Three spring jaws, 225 A each at 600 V, need an insulating base that keeps them apart through air and over surfaces. With x pointing away from the cables, z up, and depth counted from the mounting brackets toward the cover, the jaws, 34 x 20.6 mm, pass through at (0, 25.4), (-67, 0) and (0, -25.4), their straps rest at depth 50 mm, and below the straps M8 channel nuts of 35 x 20 x 6 mm lie at (0, 59.4), (-67, -34) and (0, -84.4). M6 bracket screws at x -65 and 35, z -84 and 73.5, must allow 0.7 mm of adjustment, M5 screws for a retainer stand at (-70, 29), (32, 50), (32, -58) and (-86, -99), unplugging pulls with 350 N toward the busway, and the retainer hands on 42 N m from each terminal; 1,500 a year.

Hot copper, 600 V and hard tightening call for a stiff insulator that does not soften. The base is compression moulded in BMC, with 1 degree of draft and no undercuts.

A 5 mm plate carries three towers that rise to depth 50 mm, where the straps rest. Each jaw's root has its own pocket, so walls stand between the roots. At the top they are about 44 mm wide and 72 mm long, the lowest one longer. Over that length, 42 N m becomes a couple of 42 / 0.072 = 583 N.

Each channel nut lies in a fitted recess on two ribs, where it can neither turn nor drop. The 11 mm or more between the ribs is free for the bolt's end.

On the busway side, ribs and collars 8 mm high lengthen the way over the surface. The collar of the jaw at x -67 and the upright rib at x -45 touch at the plate. Parted only by their draft, they would leave a groove 21 mm long, 8 mm deep and at most 2 x 8 x tan 1° = 0.28 mm wide, too thin for the mould's steel. A short rib at x -46.5 fills it to the full 8 mm, so that collar and rib are one wall there. The jaws pass through slots of 35 x 21 mm. The bracket holes are 7.5 mm, so the jaws can be shifted 0.75 mm each way before the screws are tightened.

CAD program (CadQuery, mm):

```python
"""Jaw base."""

import cadquery as cq

HEIGHT = 242
T = 1.5  # sheet of the box, and its inside bend radius
JAW_Z = 127
BAR_PITCH = 25.4
JAW_STAGGER = 67
ROOT_Y = 46
STRAP_REACH = 44
SHORT_FOOT, LONG_FOOT = 34, 59  # from the jaw's level to its lug
POLES = [(0, BAR_PITCH, 1, SHORT_FOOT), (-JAW_STAGGER, 0, -1, SHORT_FOOT), (0, -BAR_PITCH, -1, LONG_FOOT)]  # x, z, foot up or down, foot
BASE_Y, BASE_T, DRAFT, CORNER_R = 40, 5, 1, 5
BASE_LEFT, BASE_RIGHT, BASE_EAR, BASE_LOW, BASE_TOP = -94, 25, 45, -107, 83
EAR_LOW, EAR_TOP = -48, 40
SLOT_W, SLOT_H, RIB_T, RIB_H = 35, 21, 3, 8
UPRIGHT_RIBS = [(-91, -92, 18), (-45, -48, 52), (-38, -10, 52), (-31, -48, 52),
                (-46.5, -12, 12)]  # x, from z, to z; the last closes the groove between a collar and the rib beside it
LEVEL_RIBS = [(12, -91, -45), (0, -91, -86), (-12, -91, -45), (-24, -91, -45), (-37, -91, -45), (-47, -91, -45),
              (21, -54, -45), (30, -54, -45)]  # z, from x, to x
POCKET_W, POCKET_IN, POCKET_OUT, NUT_ROOM, WALL = 36, 14, 19, 15.5, 5
LUG_NUT, NUT_PLAY, NUT_RIB, NUT_RIB_PITCH = (35, 20, 6), 0.7, 4, 15  # channel nut
TOWER_H = ROOT_Y + STRAP_REACH - BASE_Y
LEGS = [(-70, 29), (32, 50), (32, -58), (-86, -99)]
LEG_HOLE = 6
BRACKET_HOLE = 40
MOUNT_X, MOUNT_PITCH, MOUNT_HOLE = -15, 100, 7.5  # oversize, to adjust the jaws' place
MOUNTS = [(MOUNT_X + side * MOUNT_PITCH / 2, z - JAW_Z) for z in (2 * T + BRACKET_HOLE, HEIGHT - T - BRACKET_HOLE) for side in (-1, 1)]


def at_y(y):
    """Workplane in x and z; it faces the busway."""
    return cq.Workplane("XZ", origin=(0, y, 0))


def span(x0, x1, y0, y1, r):
    """Rounded rectangle between two pairs of sides."""
    return (
        cq.Sketch()
        .push([((x0 + x1) / 2, (y0 + y1) / 2)])
        .rect(abs(x1 - x0), abs(y1 - y0))
        .reset()
        .vertices()
        .fillet(r)
    )


def tower(way, foot):
    """Outline of a pole's tower about its jaw."""
    return span(-POCKET_W / 2 - WALL, POCKET_W / 2 + WALL, -way * (POCKET_IN + WALL), way * (foot + NUT_ROOM + WALL), WALL)


half = POCKET_W / 2
jaws = [(x, z) for x, z, _, _ in POLES]

plate = (
    cq.Sketch()
    .polygon([
        (BASE_LEFT, BASE_LOW), (BASE_EAR, BASE_LOW), (BASE_EAR, EAR_LOW), (BASE_RIGHT, EAR_LOW),
        (BASE_RIGHT, EAR_TOP), (BASE_EAR, EAR_TOP), (BASE_EAR, BASE_TOP), (BASE_LEFT, BASE_TOP),
        (BASE_LEFT, BASE_LOW),
    ])
    .vertices()
    .fillet(CORNER_R)
)
part = at_y(0).placeSketch(plate).extrude(-BASE_T, taper=DRAFT)

ribs = [span(x - RIB_T / 2, x + RIB_T / 2, z0, z1, 1) for x, z0, z1 in UPRIGHT_RIBS]
ribs += [span(x0, x1, z - RIB_T / 2, z + RIB_T / 2, 1) for z, x0, x1 in LEVEL_RIBS]
for rib in ribs:  # they lengthen the leakage paths
    part = part.union(at_y(0).placeSketch(rib).extrude(RIB_H, taper=DRAFT))

# collars round the jaws
collar_w, collar_h = SLOT_W + 2 * RIB_T, SLOT_H + 2 * RIB_T
collar = (
    at_y(0)
    .placeSketch(span(-collar_w / 2, collar_w / 2, -collar_h / 2, collar_h / 2, RIB_T))
    .extrude(RIB_H, taper=DRAFT)
)
for x, z in jaws:
    part = part.union(collar.translate((x, 0, z)))

for x, z, way, foot in POLES:  # a tower with pockets for the jaw's root and the lug's nut
    body = at_y(BASE_T).placeSketch(tower(way, foot)).extrude(BASE_T - TOWER_H, taper=DRAFT)
    part = part.union(body.translate((x, 0, z)))
    rib_in, rib_out, near = (NUT_RIB_PITCH - NUT_RIB) / 2, (NUT_RIB_PITCH + NUT_RIB) / 2, foot - LUG_NUT[1] / 2
    pockets = [(x0, x1, near, foot + NUT_ROOM) for x0, x1 in ((-half, -rib_out), (-rib_in, rib_in), (rib_out, half))]
    if foot == LONG_FOOT:
        pockets.append((-half, half, POCKET_OUT + WALL, near - WALL))
    for x0, x1, z0, z1 in [(-half, half, -POCKET_IN, POCKET_OUT), *pockets]:
        pocket = (
            at_y(BASE_T)
            .placeSketch(span(x0, x1, way * z0, way * z1, 1.5))
            .extrude(BASE_T - TOWER_H, taper=-DRAFT)
        )
        part = part.cut(pocket.translate((x, 0, z)))
    # the nut lies on the ribs, where it can neither turn nor drop
    nut_w, nut_h = LUG_NUT[0] + 2 * NUT_PLAY, LUG_NUT[1] + NUT_PLAY
    nut = (
        at_y(TOWER_H - LUG_NUT[2] - NUT_PLAY)
        .placeSketch(span(-nut_w / 2, nut_w / 2, -nut_h / 2, nut_h / 2, 1))
        .extrude(-LUG_NUT[2] - NUT_PLAY, taper=-DRAFT)
    )
    part = part.cut(nut.translate((x, 0, z + way * foot)))

for depth in (RIB_H, -BASE_T):
    slot = (
        at_y(0)
        .placeSketch(span(-SLOT_W / 2, SLOT_W / 2, -SLOT_H / 2, SLOT_H / 2, 1))
        .extrude(depth, taper=-DRAFT)
    )
    for x, z in jaws:
        part = part.cut(slot.translate((x, 0, z)))

part = part.cut(at_y(0).pushPoints(MOUNTS).circle(MOUNT_HOLE / 2).extrude(-BASE_T))
part = part.cut(at_y(0).pushPoints(LEGS).circle(LEG_HOLE / 2).extrude(-BASE_T))

result = part
```
